This lid closes the filling hatch in the top of a wax embedding station and should look like part of the housing. The hatch is 294 × 96 mm with 5.5 mm corners, in a top that is arched sideways at a radius of 3,000 mm, falls 1° toward the front and lies 15 mm above the tank's rim at the middle. A metal liner, 0.8 mm thick, lies between lid and rim and is held by 2.9 × 9.5 mm tapping screws at four points, 130 mm to each side and 33 mm ahead of and behind the centre. A separate finger cup, 74.4 × 29.4 mm and 12.2 mm high, sits on the liner, with its middle 4.5 mm ahead of the lid's; fingers need a mouth of 72 × 20 mm and an edge to pull on. Wax below is at up to 70 °C, yet the lid is lifted by bare hand. Production is 150 a year.

Bare fingers touch the top while hot wax stands below, so the lid is a hollow shell over the liner. The air inside is 11 mm high at the middle and slows the heat; the surface temperature is still to be measured. No air lies under the finger cup, though: its floor is 1.2 mm of plastic on the liner and can come within a few degrees of the wax's 70 °C, just where the fingertips reach. It must be measured there too before anyone lifts the lid by bare hand.

The arched top, closed outline and hollow underside would need a mould, too much for 150 a year. PA12 is laser-sintered instead and then painted. Loose powder falls out of the open underside.

The lid is 292 × 94 mm, 1 mm clear all round in the hatch. Its top skin is 3.5 mm thick and its side walls 2.5 mm. Four posts, 7 mm across, take the liner's screws in 2.3 mm holes, 10 mm deep. Over the two front holes only 0.9 mm of skin is left, so no longer screws may be used.

A pocket from below takes the finger cup. The mouth above it is shorter than the cup from front to rear, so about 2 mm of skin stays as a lip, 7 mm deep, under which the fingers pull.

The model, in build123d:

```python
"""Tank lid. A hollow piece of the tower's top; the air in it slows the heat.

The lid is drawn where it sits in the housing: x runs to the right from the middle, y from the front face to the rear, z up from the bench.
The lid's middle is at x = 0, y = 557, and the top of the tank's rim at z = 472.
The tower is the housing's upper part, the base its lower part, and the pan the chassis floor that carries the tank.
"""

import math
from collections import namedtuple
from functools import cache
from build123d import *

LOW = (Align.CENTER, Align.CENTER, Align.MIN)
UP = (0, 0, 1)
Bore = namedtuple("Bore", "at way d depth pitch", defaults=(0,))  # way: into the work; with a pitch it is tapped


def tan(degrees):
    return math.tan(math.radians(degrees))


def sin(degrees):
    return math.sin(math.radians(degrees))


def cos(degrees):
    return math.cos(math.radians(degrees))


def grid(xs, ys):
    return [(x, y) for x in xs for y in ys]


def spread(pitch, count, middle=0):
    return [middle + (k - (count - 1) / 2) * pitch for k in range(count)]


def level(points, z):
    return [(x, y, z) for x, y in points]


def facing(point, way=UP):
    """A place whose z looks that way."""
    return Plane(point, z_dir=way).location


def bores(points, way, d, depth, pitch=0):
    return [Bore(point, way, d, depth, pitch) for point in points]


HALF_WIDTH, DEPTH, HEIGHT = 288, 636, 487
SKIRT_Z = 20
SEAM_Z = 148
WALL = 3.5
DRAFT = 1  # of the formed walls
FLARE_Y = 430  # from here the base widens with the tower's draft
ARCH_R, SHOULDER_R = 3000, 40
BULGE_R, BULGE_Y, BULGE_Z = 2000, 431, 295  # the fascia is part of a sphere
BROW_Y, BROW_Z, BROW_LEAN = 436, 430, 47
CHIN_Y, CHIN_LEAN = 456, 28
FASCIA_R, CREASE_R, WING_R = 10, 25, 8
WING_Y, WING_SLOPE = 449, 35  # floor of the two recesses, slope of their walls
WING_X, WING_WAIST, WING_Z = 80, 86, (259, 359)
WING_SPLAY = (10, 13)  # of the lower and the upper wall
HATCH_W = 292
HATCH_L = 94
HATCH_Y = 557
SEAM_GAP = 0.2
TOP_WALL, PULL_W, PULL_L, PULL_Y = 2.5, 72, 20, 549
PULL_LIP, PULL_LIP_T, PULL_WALL = 7, 2, 1.2
LINER_T, LINER_SCREWS = 0.8, grid((-130, 130), spread(66, 2, HATCH_Y))
STEEL, FLOOR = 1.5, 36.5  # sheet, top of the pan
UPRIGHT_H = 424
SPACER_H = 10
TANK_TOP = FLOOR + UPRIGHT_H + SPACER_H
LINER_Z = TANK_TOP + STEEL


def drill(holes):
    """Cuts the holes into the part in hand; a tapped one gets two pitches more of its tap drill."""
    for at, way, d, depth, pitch in holes:
        with Locations(facing(at, way)):
            Cylinder(d / 2, depth, align=LOW, mode=Mode.SUBTRACT)
            if pitch:
                Cylinder(round(d - pitch, 1) / 2, depth + 2 * pitch, align=LOW, mode=Mode.SUBTRACT)


def shell_half_width(y, z):
    return HALF_WIDTH - (z - SKIRT_Z) * tan(DRAFT) + max(y - FLARE_Y, 0) * tan(DRAFT)


def tower_outline(half, top, floor, wall=0):
    """The tower from behind: upright sides, round shoulders and an arched top."""
    with BuildSketch() as outline:
        with Locations((0, top - ARCH_R)):
            Circle(ARCH_R - wall)
        with Locations((0, floor)):
            Rectangle(2 * (half - wall), 2 * top, align=(Align.CENTER, Align.MIN), mode=Mode.INTERSECT)
        fillet(outline.vertices().group_by(Axis.Y)[-1], SHOULDER_R - wall)
    return outline.sketch


def wing_cutter(wall):
    """The right-hand recess of the fascia, from its floor forward."""
    (low, high), run = WING_Z, 260
    with BuildPart() as cutter:
        with BuildSketch(Plane.XZ.offset(-WING_Y - wall)) as floor:
            with BuildLine():
                ThreePointArc((WING_X, low), (WING_WAIST, (low + high) / 2), (WING_X, high))
                Polyline((WING_X, high), (WING_X + run, high + run * tan(WING_SPLAY[1])), (WING_X + run, low - run * tan(WING_SPLAY[0])), (WING_X, low))
            make_face()
            fillet(floor.vertices().group_by(Axis.X)[0], 6)
            if wall:
                offset(amount=wall * tan(45 - WING_SLOPE / 2))
        extrude(amount=30, taper=-WING_SLOPE)
        fillet(cutter.faces().sort_by(Axis.Y)[-1].edges(), 4 + wall)
    return cutter.part


@cache
def tower_form(wall=0, past=0):
    """The tower as a solid, `wall` inside its skin; `past` runs it on beyond its two trimmed edges."""
    grow, floor = past * tan(DRAFT), SEAM_Z - 60
    with BuildPart() as form:
        with BuildSketch(Plane.XZ.offset(-DEPTH - past)):
            add(tower_outline(shell_half_width(DEPTH, SEAM_Z), HEIGHT + 1.5, floor, wall - grow))
        extrude(amount=DEPTH + past - BULGE_Y + 5, taper=DRAFT)
        with Locations(Location((0, BULGE_Y + BULGE_R, BULGE_Z))):
            Sphere(BULGE_R - wall, mode=Mode.INTERSECT)
        split(bisect_by=Plane((0, BROW_Y, BROW_Z), z_dir=(0, cos(BROW_LEAN), -sin(BROW_LEAN))).offset(wall))
        split(bisect_by=Plane((0, CHIN_Y, SEAM_Z), z_dir=(0, cos(CHIN_LEAN), sin(CHIN_LEAN))).offset(wall))
        fillet([e for e in form.edges() if abs(e.center().X) < 100 and e.center().Y < CHIN_Y and SEAM_Z < e.center().Z < HEIGHT - 20], CREASE_R - wall)
        fillet([e for e in form.edges() if e.bounding_box().max.Y < DEPTH - 20 and e.center().Z > floor + 10 and (e.bounding_box().size.X < HALF_WIDTH or e.center().Z > HEIGHT - 20)], FASCIA_R - wall)
        add([wing_cutter(wall), mirror(wing_cutter(wall), Plane.YZ, mode=Mode.PRIVATE)], mode=Mode.SUBTRACT)
        fascia = form.faces().filter_by(GeomType.SPHERE).sort_by(SortBy.AREA)[-1]
        fillet([e for rim in fascia.inner_wires() for e in rim.edges()], WING_R - wall)
        split(bisect_by=Plane.XY.offset(SEAM_Z + SEAM_GAP - past))
    return form.part


def lid_plan(inset=0):
    with BuildSketch() as plan:
        with Locations((0, HATCH_Y)):
            RectangleRounded(HATCH_W - 2 * inset, HATCH_L - 2 * inset, 4.5 - inset)
    return plan.sketch


PULL_H = HEIGHT - PULL_LIP_T - LINER_Z - LINER_T


def pull_plan(grow=0):
    """The room for the fingers: the mouth, and behind it the undercut beneath the lid's middle."""
    with BuildSketch() as plan:
        with Locations((0, PULL_Y + PULL_LIP / 2)):
            RectangleRounded(PULL_W + 2 * grow, PULL_L + PULL_LIP + 2 * grow, 1 + grow)
    return plan.sketch


foot = LINER_Z + LINER_T
with BuildPart() as room:
    extrude(Pos(0, 0, foot) * lid_plan(TOP_WALL), amount=30)
    add(tower_form(WALL, 1), mode=Mode.INTERSECT)
    with Locations(*level(LINER_SCREWS, foot)):
        Cylinder(3.5, 30, align=LOW, mode=Mode.SUBTRACT)
with BuildPart() as lid:
    extrude(Pos(0, 0, foot) * lid_plan(), amount=30)
    add(tower_form(), mode=Mode.INTERSECT)
    add(room.part, mode=Mode.SUBTRACT)
    extrude(Pos(0, 0, foot) * pull_plan(PULL_WALL + 0.2), amount=PULL_H, mode=Mode.SUBTRACT)
    with BuildSketch(Plane((0, PULL_Y, foot))):
        RectangleRounded(PULL_W, PULL_L, 1)
    extrude(amount=30, mode=Mode.SUBTRACT)
    drill(bores(level(LINER_SCREWS, foot), UP, 2.3, 10))

result = lid.part
```
